A pool robot's filter cartridge is an open frame, 244 long and 160 high, with a removable panel on each side that carries the filter medium. The frame's walls are 3 thick at the cartridge's middle plane and taper by 0.6° on each face, so that their edge is 2.5 thick at the foot and 2.8 at the top. This edge slopes, lying 24 from the middle plane at the foot and 9 at the top. Dirty water flows from inside outward, about 4 m³/h through each panel, and none may slip past the medium. The medium is a sheet of 232 × 148, glued in. Clips 20 wide grip the panel's border over its outer 14 mm: two on top, 80 from the middle, and one at each end between heights 36 and 56, which must not ride up the slope. The lower border has no clip: in the robot, guides on the floor, 40 from the middle, stand about 0.4 outside it and keep it on the frame. Owners take it off to rinse it. Yearly need: 120,000.

Leakage round the edge is the main problem, so the panel takes the frame's edge in a groove all round. Two skirts, 6 deep, stand on either side of it with 0.1 of play, and their flared mouths help the owner put it on. Hard skirts alone, though, would be a labyrinth and not a seal: with a gap of 0.1, a girth of 808 and 2 × 4 of straight skirt, 1 kPa across the medium would drive about 0.03 m³/h round the edge, just under 1% of the flow, where none is allowed. So a soft TPE lip, moulded on in a second shot, crosses the inner skirt's mouth. It is 0.3 wider than the gap there and rubs on the frame all round; where the play lets the panel sit 0.1 to one side, 0.2 is still left. The lip is 0.4 thick and stands out about 1.4, and the inner mouth flares wider than the outer one to let it fold. It bends with about 0.015 N/mm: ten times the 0.0014 N/mm that 1 kPa puts on it, yet only some 12 N all round when the owner pushes the panel on.

The flow presses the medium outward, so the support lies outside it: one upright, one level and two diagonal ribs, each about 2.5 wide, across a window of 220 × 136. The border is 14 wide and 7 deep, which suits the clips. It is hollowed to a channel so that its walls stay thin.

Above each end clip a small rib crosses the border and stops the clip from climbing toward the narrower top.

ABS is stiff, light and takes glue, and the lip's TPE, of about 50 Shore A, is a grade that bonds to it. Injection moulding forms ribs and groove in the first shot, with the parting at the sloping back, the groove in the core half and the gate on the top rail. For the second shot a ring in the core half draws back from the end of the inner skirt and makes room for the lip, which is soft enough to bend off the core.

CAD program (build123d, mm):

```python
"""Filter panel. Drawn in its place on the frame. Its groove takes the frame's edge all round, and a soft lip in the groove's mouth lets no water slip past the medium."""

import math
from build123d import *

WALL = 3
DRAFT = 1
LONG_DRAFT = 0.6  # ribs, skirts and the groove
WEB_R = 1.2
RIB_R = 0.8
FILTER_L = 244
FILTER_H = 160
FILTER_FOOT = 24
FILTER_HEAD = 9
FILTER_RIB = 7
FILTER_RAIL = 12
FILTER_CLIP_W = 20
SKIRT, SKIRT_T, GROOVE_PLAY = 6, 2, 0.1  # each panel takes the frame's edge in a groove, all round
LIP_T, LIP_SQUEEZE, LIP_ROOT = 0.4, 0.3, 0.1 - SKIRT  # the soft lip across the inner skirt's mouth
END_CLIP_Z = 36
END_RIBS_Z = [END_CLIP_Z + FILTER_CLIP_W + 1.1 + 35 * k for k in range(3)]


def lean(depth, draft=DRAFT):
    return abs(depth) * math.tan(math.radians(draft))


def side(y):
    """The plane at y, with x and z as its axes."""
    return Plane.XZ.offset(-y)


def outline(plane, *runs):
    """A closed sketch: a pair is a corner, a list of pairs is a smooth curve."""
    ends = [(run[0], run[-1]) if isinstance(run, list) else (run, run) for run in runs]
    with BuildSketch(plane) as sketch:
        with BuildLine():
            for run, (_, last), (first, _) in zip(runs, ends, ends[1:] + ends[:1]):
                if isinstance(run, list):
                    Spline(*run)
                if math.dist(last, first) > 1e-6:
                    Line(last, first)
        make_face()
    return sketch.sketch


def across(y0, y1, *runs, mode=Mode.ADD):
    """Extrudes an outline in x and z from y0 to y1."""
    extrude(outline(side(y0), *runs), y1 - y0, dir=(0, 1, 0), mode=mode)


def pad(places, length, width, height, radius=0, draft=DRAFT, mode=Mode.ADD):
    """Blocks and ribs that narrow as they rise from each place."""
    with BuildPart() as block:
        with BuildSketch():
            RectangleRounded(length, width, radius) if radius else Rectangle(length, width)
        extrude(amount=height, taper=draft)
    with Locations(*places):
        add(block.part, mode=mode)


def pocket(places, length, width, depth, radius=0, draft=DRAFT):
    pad(places, length, width, depth, radius, draft, Mode.SUBTRACT)


def round_roots(builder, radius, where=lambda middle: True, select=Select.LAST):
    """Rounds the inside corners that the last feature left, or those of them whose middle lies where asked."""
    sides, roots = {}, []
    for face in builder.faces():
        for edge in face.edges():
            sides.setdefault(edge, []).append((face, edge))
    for edge in builder.edges(select):
        if len(sides[edge]) == 2 and where(middle := edge @ 0.5):
            (face, border), (other, _) = sides[edge]
            if face.normal_at(middle).cross(other.normal_at(middle)).dot(border % 0.5) < -0.3:
                roots.append(edge)
    fillet(roots, radius)


def filter_edge(z):
    """How far the frame's sloping edge lies from the middle of the cartridge at that height."""
    return FILTER_FOOT - z * (FILTER_FOOT - FILTER_HEAD) / FILTER_H


def filter_band(grow=0):
    """The floor, ends and roof of an A-frame that is open to both sides."""
    middles = [Plane((0, 0, FILTER_H / 2), x_dir=(0, 1, 0), z_dir=(way, 0, 0)) for way in (1, -1)]
    with BuildPart() as band:
        pad(middles, FILTER_L + 2 * grow, FILTER_H + 2 * grow, FILTER_FOOT + 1, draft=LONG_DRAFT)
        pocket(middles, FILTER_L - 2 * (WALL + grow), FILTER_H - 2 * (WALL + grow), FILTER_FOOT + 1, draft=-LONG_DRAFT)
        across(-FILTER_L, FILTER_L, *[(way * filter_edge(z), z) for way in (1, -1) for z in (-WALL, FILTER_H + WALL)[::way]], mode=Mode.INTERSECT)
    return band.part


def filter_layer(inside, x0, x1, draft=DRAFT, mode=Mode.ADD):
    """A block between two planes parallel to the frame's edge; its outline lies so far inside the frame's and narrows from x0 to x1."""
    sections = []
    for x, depth in ((x0, inside), (x1, inside + lean(x1 - x0, draft))):
        corners = [(filter_edge(z) + x, way * (FILTER_L / 2 - depth), z) for way in (1, -1) for z in (depth, FILTER_H - depth)[::way]]
        sections.append(Face(Wire.make_polygon(corners)))
    loft(sections, ruled=True, mode=mode)


window = (FILTER_L - 2 * FILTER_RAIL, FILTER_H - 2 * FILTER_RAIL)
slant = math.degrees(math.atan2(window[1], window[0]))
with BuildPart() as panel:
    middle = Plane((FILTER_HEAD - 1, 0, FILTER_H / 2), x_dir=(0, 1, 0), z_dir=(1, 0, 0)).location
    for angle, length in ((0, window[0]), (90, window[1]), (slant, math.hypot(*window)), (-slant, math.hypot(*window))):
        pad([middle * Rot(0, 0, angle)], length + 4, 2.8, FILTER_FOOT, draft=LONG_DRAFT)
    filter_layer(FILTER_RAIL - 1, 0, FILTER_RIB, mode=Mode.INTERSECT)
    with BuildPart() as rails:  # a channel outside, two skirts inside
        filter_layer(-SKIRT_T, 0, FILTER_RIB)
        filter_layer(-SKIRT_T, 0, -SKIRT, LONG_DRAFT)
        filter_layer(0, 2.5, FILTER_RIB, -DRAFT, Mode.SUBTRACT)
        filter_layer(FILTER_RAIL - 2, 0, FILTER_RIB)
        round_roots(rails, WEB_R, lambda p: abs(p.X - filter_edge(p.Z) - 2.5) < 0.1, Select.ALL)
        filter_layer(FILTER_RAIL, 0, FILTER_RIB, -DRAFT, Mode.SUBTRACT)
        filter_layer(WALL + SKIRT_T, 0, -SKIRT, -LONG_DRAFT, Mode.SUBTRACT)
        round_roots(rails, RIB_R)
        add(filter_band(GROOVE_PLAY), mode=Mode.SUBTRACT)
        with BuildPart(mode=Mode.SUBTRACT):  # the groove's lead-in
            filter_layer(-0.7, -SKIRT, 3 - SKIRT, 25)
            filter_layer(WALL + 1, -SKIRT, 3 - SKIRT, -25, Mode.SUBTRACT)  # wider inside, where the lip folds into it
    with BuildPart() as lip:  # TPE, moulded on in a second shot; drawn unbent, so it overlaps the frame
        filter_layer(WALL - 1, LIP_ROOT, LIP_ROOT - LIP_T, 0)
        filter_layer(WALL + SKIRT_T - 0.2, LIP_ROOT, LIP_ROOT - LIP_T, 0, Mode.SUBTRACT)
        add(filter_band(-LIP_SQUEEZE), mode=Mode.SUBTRACT)
    stops = [Plane((filter_edge(END_RIBS_Z[0]) + 2, way * (FILTER_L + SKIRT_T - FILTER_RAIL) / 2, END_RIBS_Z[0]), x_dir=(0, 1, 0), z_dir=(1, 0, 0)) for way in (1, -1)]
    pad(stops, FILTER_RAIL + SKIRT_T - 1, 2, FILTER_RIB, draft=LONG_DRAFT)  # a rib across each side rail keeps the end clip from riding up the slope

result = panel.part
```
